In the jet stack of an oil diffusion pump, this stage turns rising vapour down through a ring nozzle toward the water-cooled wall, and carries the stages above it. Taking heights from the rim of the 740 mm tube below, it rests on three spacers 10 mm high that reach from 352 to 373.6 mm in radius, must leave a 4 mm throat round that tube, and ends 380 mm up as a tube 630 mm outside, where three more spacers reach 18 mm inward from its edge and bring down 33 kg. Vapour at about 230 °C must also pass up through it to the next nozzles; it lifts out through the body's 884 mm bore for washing, and yearly need is 100.

One piece has to be nozzle, vapour duct and column. I spin it from 1.5 mm stainless 304 in three stages. From the top down every section is at least as wide as the one before, so it comes off its former.

The top keeps an inward flange 18 mm wide, just enough for the spacers' feet, which bring 33 × 9.81 / 3 = 108 N each. The 594 mm hole inside it passes vapour upward.

Lower down the tube widens at 45 degrees to a flat shoulder, which sits on the lower spacers. The vapour thus has 10 mm of height over the rim and only 4 mm in the throat, so the throat sets the flow. A collar of 374 mm inside radius forms that throat and reaches 8 mm below the rim.

The skirt then flares at 30 degrees for 50 mm, which gives the vapour about 8.5 times the throat's area to expand into. Its lip stops 38 mm short of the cooled wall.

The part in CadQuery (millimetres):

```python
"""Fourth jet, drawn upside down: z = 0 is the underside of its top flange, 378.5 mm above the rim of the 740 mm tube, and +z points down the pump."""

from math import cos, radians, tan
import cadquery as cq

JET_T, SPIN_R = 1.5, 4
JETS = [(76.2, 1790), (250, 1440), (315, 1080), (370, 700)]
THROAT, HEADROOM, SHOULDER, COLLAR, SKIRT, FLARE = 4, 10, 18, 18, 50, 30


def wall(points, thickness):
    """Both faces of a bent sheet: its start, three points on each bend, and its end."""
    points = [cq.Vector(*p) for p in points]
    ways = [(b - a).normalized() for a, b in zip(points, points[1:])]
    rights = [cq.Vector(d.y, -d.x) for d in ways]

    path = [(points[0], rights[0])]
    for p, d, e, m, n in zip(points[1:], ways, ways[1:], rights, rights[1:]):
        half = d.getAngle(e) / 2
        setback = SPIN_R * tan(half)
        middle = p + (e - d).normalized() * (SPIN_R / cos(half) - SPIN_R)
        path += [(p - d * setback, m), (middle, (m + n).normalized()), (p + e * setback, n)]
    path.append((points[-1], rights[-1]))

    near = [(p.x, p.y) for p, n in path]
    far = [(p.x + n.x * thickness, p.y + n.y * thickness) for p, n in path]
    return near, far


def trace(sketch, line):
    """Draw one face of the sheet from its first point, where the sketch already stands."""
    for i in range(1, len(line) - 1, 3):
        sketch = sketch.lineTo(*line[i]).threePointArc(line[i + 1], line[i + 2])
    return sketch.lineTo(*line[-1])


def spun(profile, hole, thickness=JET_T):
    near, far = wall([(hole / 2, 0), *profile[1:]], thickness)
    sketch = trace(cq.Workplane("XZ").moveTo(*near[0]), near)
    sketch = trace(sketch.lineTo(*far[-1]), far[::-1])
    return sketch.close().revolve(360, (0, 0), (0, 1))


def nozzle(r, z, throat=THROAT):
    """The shoulder, collar and flared skirt that turn the vapour down round a tube of radius r."""
    return [(r + throat, z), (r + throat, z + COLLAR), (r + throat + SKIRT * tan(radians(FLARE)), z + COLLAR + SKIRT)]


def stage(n):
    """Profile and centre hole of the tube under nozzle n, which widens at 45 degrees into the next nozzle."""
    (r, top), (below, rim) = JETS[n], JETS[n + 1]
    inside, depth, knee = r - JET_T, top - JET_T - rim - HEADROOM, below - SHOULDER
    return [(0, 0), (inside, 0), (inside, depth - knee + inside), (knee, depth), *nozzle(below, depth)], 2 * (r - SHOULDER)


result = spun(*stage(2))
```
